Customers' tools have an M30 × 1.5 female thread; this part joins them to a cylinder's hollow rod and passes on up to 10 kN either way. Take the rod's end face as datum. Inward, the rod has a recess 43 mm wide and 3 mm deep, then an M40 × 1.5 thread down to 20 mm. Inside the rod, a turning screw comes close when the cylinder is forced into its end stop. Its 37.7 mm bush then reaches 18 mm from the datum, and its tip with a circlip, 22 mm across, reaches 15 mm. The part is exposed to shop air and dust, and must stay in when a tool is unscrewed. 400 a year.

The part is a stud with a plug behind it, turned from C45 and chrome plated against rust. The plug side is turned first, then the stud.

The stud is 32 mm long. Its run-out, 27.8 mm across, is the weakest section: 10,000 / 607 mm² = 16 MPa. The run-out lets a tool screw right down to the face.

The plug is larger than the stud and has 11 mm of M40 × 1.5 thread. It is bonded in, so a tool comes off before the plug does. A 42.96 mm collar seats in the rod's recess and lies flush, which sets the depth and leaves the tool a flat face.

Room behind sets the length. The plug ends at 17 mm, 1 mm short of the bush at its closest. A recess 26 mm wide and 4 mm deep clears the screw's tip by 2 mm.

The model, in CadQuery:

```python
"""Rod end."""

import cadquery as cq

EDGE = 0.5  # broken edges and lead-ins
LEAD_IN = 1  # where a seal or a thread enters
SLIP = 0.04  # off a spigot that slides into its bore
FINE_PITCH, RELIEF_W, RELIEF_DEPTH = 1.5, 3, 2.2  # large threads and their run-outs, on the diameter
PLUG_THREAD = 40
PLUG_L = 17
COLLAR_D = 43
COLLAR_L = 3
PLUG_RECESS_D, PLUG_RECESS = 26, 4  # clears the screw's tip when the cylinder is forced into its end stop
STUD_D, STUD_L = 30, 32

neck, collar = PLUG_THREAD - RELIEF_DEPTH, COLLAR_D - SLIP

# its collar lies flush in the rod; the tool screws onto its M30 x 1.5
end = (
    cq.Workplane("XY", origin=(0, 0, -COLLAR_L))
    .circle(collar / 2)
    .extrude(COLLAR_L)
    .faces("<Z")
    .edges()
    .chamfer(EDGE)
    .faces(">Z")
    .workplane()
    .circle((STUD_D - RELIEF_DEPTH) / 2)
    .extrude(RELIEF_W)
    .faces(">Z")
    .workplane()
    .circle(STUD_D / 2)
    .extrude(STUD_L - RELIEF_W)
    .faces(">Z")
    .edges()
    .chamfer(FINE_PITCH)
    .faces("<Z")
    .workplane()
    .circle(neck / 2)
    .extrude(RELIEF_W)
    .faces("<Z")
    .workplane()
    .circle(PLUG_THREAD / 2)
    .extrude(PLUG_L - COLLAR_L - RELIEF_W)
    .faces("<Z")
    .edges()
    .chamfer(LEAD_IN)
    .faces("<Z")
    .workplane()
    .hole(PLUG_RECESS_D, PLUG_RECESS)
)

result = end
```
